A laser scanner in a robot's base looks out through a slot round the front. Design the plate that forms the slot's lower face; its white edge shows between the covers.

Datum: the base's centre, x forward, y left.
- Covers' outside: 450 × 400 mm, corners R80. The plate covers the part ahead of x = −48.
- Scanner: hangs head down at (150, 0); its head, 80 mm across, passes through the plate.
- A 1.5 mm wall is welded on top. It runs at 45° on each side from (−47, ±198) to (98, ±53), then straight across. The room behind it is for electronics.
- Four pillars below, with M4 threads at (52, ±155) and (175, ±155).
- A connector holder hangs below on two M3 screws at (167.5, 59) and (167.5, 111).

Nothing may stand up into the scanner's view. Wall and ceiling weigh about 0.35 kg. We build 20 robots a year.

This is a flat plate with a visible edge and a wall welded to it, so I laser-cut it from 5052-H32, which welds well, and coat it white after welding.

Thickness comes from the screws. Their heads must lie flush, and an M4 countersink is 2.2 mm deep; it would break through 2 mm sheet. At 3 mm there is 0.8 mm left under it, and the two M3 holes get six turns of thread.

The outline follows the covers' outside, so the edge shows as an even stripe. Behind, it is cut back at 45°, 14 mm behind the wall's line, which leaves a ledge for the weld and frees the room for electronics. The scanner's hole is 94 mm, 7 mm clear all round, with 20 mm of plate behind it. The cut edges are broken by 0.3 mm, since hands and paint meet them.

CAD program (build123d, mm):

```python
"""Slot floor."""

import math
from build123d import *

BASE_L, BASE_W, CORNER_R = 450, 400, 80
NOSE = BASE_L / 2
SEAM_X, SEAM_GAP = -48, 0.5
FRONT_START = SEAM_X + SEAM_GAP / 2
SLOT_LOW = 243
SLOT_FLOOR_T = 3
SLOT_SEAT = SLOT_LOW - SLOT_FLOOR_T
LINK_Y = (75, 85)
LINK_DROP = 11
D_FLANGE = (53, 12.5, 1)
D_GAP = 6.5
PLUG_IN = 32  # the plug's flange, from the cover's outside
SOCKET_IN = PLUG_IN + 2 * D_FLANGE[2] + D_GAP
LINK_BOLTS = [(-26, SOCKET_IN + 17), (26, SOCKET_IN + 17)]
SIDE_Y, SIDE_T = 140, 5
BAR = 20
UPRIGHT_Y = SIDE_Y + SIDE_T + BAR / 2
SHORT_X = (52, 175)
SHORT_SPOTS = [(x, s * UPRIGHT_Y) for s in (-1, 1) for x in SHORT_X]
SCANNER_X = 150
SCANNER_BACK = 97
SCANNER_HOLE = 94
SHELF_Z = 204
SHELF_T = 2
PITCH = {3: 0.5, 4: 0.7, 5: 0.8, 6: 1, 8: 1.25, 10: 1.5}
CLEAR = {3: 3.4, 4: 4.5, 5: 5.5, 6: 6.6, 10: 10.5}
CORE = {3: 2.5, 4: 3.3, 5: 4.2, 6: 5, 10: 8.5}
EDGE_BREAK = 0.3  # on the cut edges of large sheet pieces that a hand meets
UP = (0, 0, 1)
DOWN = (0, 0, -1)


def polar(r, angle):
    return r * math.cos(math.radians(angle)), r * math.sin(math.radians(angle))


def on_wall(x, y, heading, z):
    """A place on the outside of the base's wall: x along the wall, y up, z inward."""
    return Location(Plane((x, y, z), x_dir=(*polar(1, heading - 90), 0), z_dir=(*polar(-1, heading), 0)))


LINKS = [on_wall(-NOSE, LINK_Y[0], 180, SHELF_Z - SHELF_T - LINK_DROP), on_wall(NOSE, LINK_Y[1], 0, SLOT_SEAT - LINK_DROP)]
LINK_SPOTS = [[tuple((place * Pos(x, 0, z)).position)[:2] for x, z in LINK_BOLTS] for place in LINKS]


def tapped_through(m, wall, along, spots):
    return [dict(at=at, along=along, d=CORE[m], depth=wall + 5 * PITCH[m], tap=m, tap_depth=wall + 2.5 * PITCH[m], wall=wall) for at in spots]


def plain(d, wall, along, spots, **more):
    """Through holes; countersink or ream may follow."""
    return [dict(at=at, along=along, d=d, depth=wall + 0.3 * d + 2, wall=wall, **more) for at in spots]


def sunk(m, wall, along, spots):
    """Through holes for ISO 10642 heads."""
    return plain(CLEAR[m], wall, along, spots, countersink=round(2.24 * m, 2))


def at_height(z, spots):
    return [(x, y, z) for x, y in spots]


SLOT_FLOOR_HOLES = sunk(4, SLOT_FLOOR_T, DOWN, at_height(SLOT_FLOOR_T, SHORT_SPOTS)) + tapped_through(3, SLOT_FLOOR_T, UP, at_height(0, LINK_SPOTS[1]))


def drill(table):
    for hole in table:
        wide = hole.get("ream", hole.get("tap", hole["d"])) / 2
        sink = hole.get("countersink", 2 * wide) / 2
        mouth = [(0, 0), (sink, 0), (wide, sink - wide)] if sink > wide else [(0, 0), (wide, 0)]
        if "wall" in hole:
            foot = [(wide, hole["wall"] + 0.2), (0, hole["wall"] + 0.2)]
        else:
            core = hole["d"] / 2
            thread_end = [(r, hole["tap_depth"]) for r in (wide, core)] if "tap" in hole else []
            foot = [*thread_end, (core, hole["depth"] - 0.6 * core), (0, hole["depth"])]
        axis = Plane(hole["at"], z_dir=hole["along"])
        with BuildSketch(Plane(axis.origin, axis.x_dir, -axis.y_dir)) as sketch:
            Polygon(*mouth, *foot, align=None)
        revolve(sketch.sketch, Axis(axis.origin, axis.z_dir), mode=Mode.SUBTRACT)


def break_edges(sheet, t, size, feature=chamfer):
    """Breaks the edges between the skins and the cut faces of a sheet of thickness t. With no size it stays the blank from the laser."""
    if size:
        cut = [edge for face in sheet.faces() if 2 * face.area < t * sum(rim.length for rim in face.edges()) for edge in face.edges()]
        feature([edge for edge in cut if cut.count(edge) == 1], size)


def base_plan(inset, mode=Mode.ADD):
    RectangleRounded(BASE_L - 2 * inset, BASE_W - 2 * inset, CORNER_R - inset, mode=mode)


def slot_plate(inset, thickness):
    """Floor and ceiling of the slot: the front's plan, ahead of the scanner's blind quarter."""
    vee, back = SCANNER_X - 19, SCANNER_BACK - 14
    with BuildSketch() as plan:
        base_plan(inset)
        half = [(FRONT_START, BASE_W), (FRONT_START, vee - FRONT_START), (back, vee - back)]
        Polygon((BASE_L, BASE_W), *half, *[(x, -y) for x, y in half[::-1]], (BASE_L, -BASE_W), align=None, mode=Mode.INTERSECT)
        with Locations((SCANNER_X, 0)):
            Circle(SCANNER_HOLE / 2, mode=Mode.SUBTRACT)
    extrude(plan.sketch, amount=thickness)


edge = EDGE_BREAK

with BuildPart() as plate:
    slot_plate(0, SLOT_FLOOR_T)
    break_edges(plate, SLOT_FLOOR_T, edge)
    drill(SLOT_FLOOR_HOLES)

result = plate.part
```
